Where the four arms of a quadcopter frame meet, one small piece has to keep them from swinging sideways when an arm tip hits something. It lies between two plates 5 mm apart, shut in by the four arm roots, which will be cut to fit round it. Taking the middle of the joint as datum, each root has an M3 screw in a 3.2 mm hole at (±15.25, ±15.25) mm, and the key must leave sound material in front of those holes. Both plates have an 8 mm square window over the middle. An arm must be able to slide out along its diagonal without the key being removed. Flight puts hardly any load on it; crash blows do, and no figure is set for them. The frame gets wet, and 500 are wanted a year.

An X answers both needs: a leg on each diagonal blocks an arm's swing, yet lets it slide straight out. I rout it from the 5 mm phenolic laminate that fits the gap, so no step or fastener is needed.

The body is 15 mm square. The legs are 5 mm wide and reach 15 mm from the middle. The screw holes begin 15.25 × √2 − 1.6 = 20 mm out, so about 5 mm is left for the arm root between leg and hole. The legs end in full rounds, which a cutter can follow in the matching fork, and 2 mm fillets strengthen the corners where they leave the body.

An 8 mm window continues the one in the plates and leaves walls of 3.5 mm. Both faces are chamfered by 0.3 mm, so the key enters the forks either way up.

The model, in build123d:

```python
"""Arm key."""

import math
from build123d import *

ARM_T = 5
EDGE = 0.3
KEY_BODY, KEY_LEG_W, KEY_LEG_REACH, KEY_FILLET, KEY_WINDOW = 15, 5, 15, 2, 8


def key_outline():
    with BuildSketch() as sketch:
        Rectangle(KEY_BODY, KEY_BODY)
        for angle in (45, -45):
            SlotOverall(2 * KEY_LEG_REACH, KEY_LEG_W, rotation=angle)
        fillet([v for v in sketch.vertices() if math.hypot(v.X, v.Y) < KEY_BODY / math.sqrt(2)], KEY_FILLET)
    return sketch.sketch


with BuildPart() as part:
    with BuildSketch():
        add(key_outline())
        RectangleRounded(KEY_WINDOW, KEY_WINDOW, KEY_FILLET, mode=Mode.SUBTRACT)
    extrude(amount=ARM_T)
    chamfer([edge for face in part.faces().filter_by(Plane.XY) for edge in face.edges()], EDGE)

result = part.part
```
